The case holds a drone's six battery cells and slides into a bay. x is from its middle, y outward from the bay's mouth, z up from the bay's rails.

- Cells: 55 × 137 × 6.5 mm each, stacked flat; foam takes 2 mm above and below, 1 mm at the nose.
- Bay: 61 mm wide, 46.6 mm high, 146 mm deep; rails 8 mm wide at x = ±14, floor 4 mm lower. A roof rib at x = −6, from z = 46.9 up, must stop an inverted pack.
- Mouth frame: 65 mm wide, z = −6.5 to 60.5.
- Circuit board: at y = 5, centre z = 24.5, four M2.5 screws at ±26, ±29. Openings towards the bay: plug 15.5 × 8.2 mm at x = 12, z = 52; fuse 22 × 9 mm at x = −9, z = 52.
- Board's cap ends at y = 16.
- Latch hook: from x = 40.2 outward, z = 13.5 to 23.5, y = 5.6.
- M3 thumb screw, 25 mm long, x = 40, z = 0.5; must stay with the pack.
- 100 a year.

The cells set the inside and the bay the outside. The case is 60 × 46 mm, with 0.5 mm to spare on each side. Walls are 1.5 mm above, below and at the nose, and 2.2 mm at the sides. Sintered PA12 gives this deep box without a mould, printed on its nose with the mouth up.

A 3 mm keel, 20 mm long, sits under the nose at x = 6. It passes between the rails, but in an inverted pack it lands at x = −6 and 3 mm above the case, where the rib stops it.

The open end has a 5 mm flange, 65 × 71 mm, that meets the bay's mouth and carries the board on four inserts. It is cut away for plug and fuse. A tooth reaches x = 42.4, so the hook holds 2.2 mm of it. Beside it, an ear 19.5 mm long brings the thumb screw's head 3.5 mm clear of the cap. Its counterbore gives the screw's retaining clip room to travel.

CAD program (build123d, mm):

```python
"""Pack case. x and y count from the bay's middle, so its mouth is at y = 74; the tops of its rails are at z = 99.5."""

from build123d import *

CLEAR = {2: 2.4, 2.5: 2.9, 3: 3.4}  # ISO 273 medium
INSERT_HOLE_L = 5
PLAY = 0.3  # a side, between cells and case
BAY_W = 65
BAY_L = 148
BAY_Z = 93
BAY_FLOOR = 2.5
MOUTH_Y = BAY_L / 2
RAIL_T = 4
RAIL_Z = BAY_Z + BAY_FLOOR
KEEL_X, KEEL = 6, 3
PLUG_X = 12
PLUG_Z = 151.5
PLUG_W = 15.5
PLUG_H = 8.2
CELLS = 6
CELL_W = 55
CELL_T = 6.5
PAD_GAP = 2
CASE_W, CASE_WALL, CASE_NOSE, CASE_Z = 60, 1.5, -71, RAIL_Z + RAIL_T
CASE_H = CELLS * CELL_T + 2 * (PAD_GAP + CASE_WALL)
CASE_MID = CASE_Z + CASE_H / 2
HEAD_Y = MOUTH_Y + 5
HEAD_Z = 124
HEAD_H = 71
HEAD_SCREWS = [(x, y) for x in (-26, 26) for y in (-29, 29)]
FUSE_X = -9
LATCH_X = 41
LATCH_Z = 113
LATCH_T = 10
LATCH_BACK = 3
LATCH_ROOT = 1.6
CATCH_X = 40
CATCH_Z = 100
EAR_D = 9
EAR_L = 19.5
THUMB_L = 25
THUMB_TRAVEL = THUMB_L - EAR_L
UP = (Align.CENTER, Align.CENTER, Align.MIN)
DOWN = (Align.CENTER, Align.CENTER, Align.MAX)
CUT = Mode.SUBTRACT


def upright(x, y, z, way=1):
    """A place whose z points along +y, or along -y if way is -1."""
    return Pos(x, y, z) * Rot(-90 * way, 0, 0)


def insert_holes(places, thread, depth=INSERT_HOLE_L):
    with Locations(*places):
        Cylinder((thread + 1) / 2, depth, align=DOWN, mode=CUT)


CASE_INSERTS = [upright(x, HEAD_Y, HEAD_Z + z) for x, z in HEAD_SCREWS]

side = BAY_W / 2
with BuildPart() as p:
    with BuildSketch(Plane(upright(0, MOUTH_Y, CASE_MID, -1))):
        RectangleRounded(CASE_W, CASE_H, 2)
    extrude(amount=MOUTH_Y - CASE_NOSE)
    chamfer(p.faces().sort_by(Axis.Y)[0].edges(), 1)
    with Locations((KEEL_X, CASE_NOSE + 1, CASE_Z)):
        Box(KEEL, 20, KEEL, align=(Align.CENTER, Align.MIN, Align.MAX))
    # Flange, with a tooth for the latch and an ear for the thumb screw
    with BuildSketch(Plane(upright(0, HEAD_Y, 0, -1))):
        with Locations((0, HEAD_Z)):
            RectangleRounded(BAY_W, HEAD_H, 4)
        with Locations((side, LATCH_Z + LATCH_T / 2)):
            Rectangle(LATCH_X + LATCH_BACK - LATCH_ROOT - side, LATCH_T, align=(Align.MIN, Align.CENTER))
        with Locations((CATCH_X, CATCH_Z)):
            Rectangle(CATCH_X - side, EAR_D, align=(Align.MAX, Align.CENTER))
        with Locations((PLUG_X, PLUG_Z)):
            Rectangle(PLUG_W + 1, PLUG_H + 1, mode=CUT)
        with Locations((FUSE_X, PLUG_Z)):
            RectangleRounded(22, PLUG_H + 1, 1, mode=CUT)
    extrude(amount=HEAD_Y - MOUTH_Y)
    # The ear brings the screw's knurl out past the board's cap, and the screw's clip runs in its counterbore
    with Locations(upright(CATCH_X, MOUTH_Y, CATCH_Z)):
        Cylinder(EAR_D / 2, EAR_L, align=UP)
        Cylinder(CLEAR[3] / 2, EAR_L, align=UP, mode=CUT)
        Cylinder(2.6, THUMB_TRAVEL - 0.4, align=UP, mode=CUT)
    with BuildSketch(Plane(upright(0, HEAD_Y, CASE_MID, -1))):
        RectangleRounded(CELL_W + 2 * PLAY, CASE_H - 2 * CASE_WALL, 0.5)
    extrude(amount=HEAD_Y - CASE_NOSE - CASE_WALL, mode=CUT)
    insert_holes(CASE_INSERTS, 2.5)

result = p.part
```
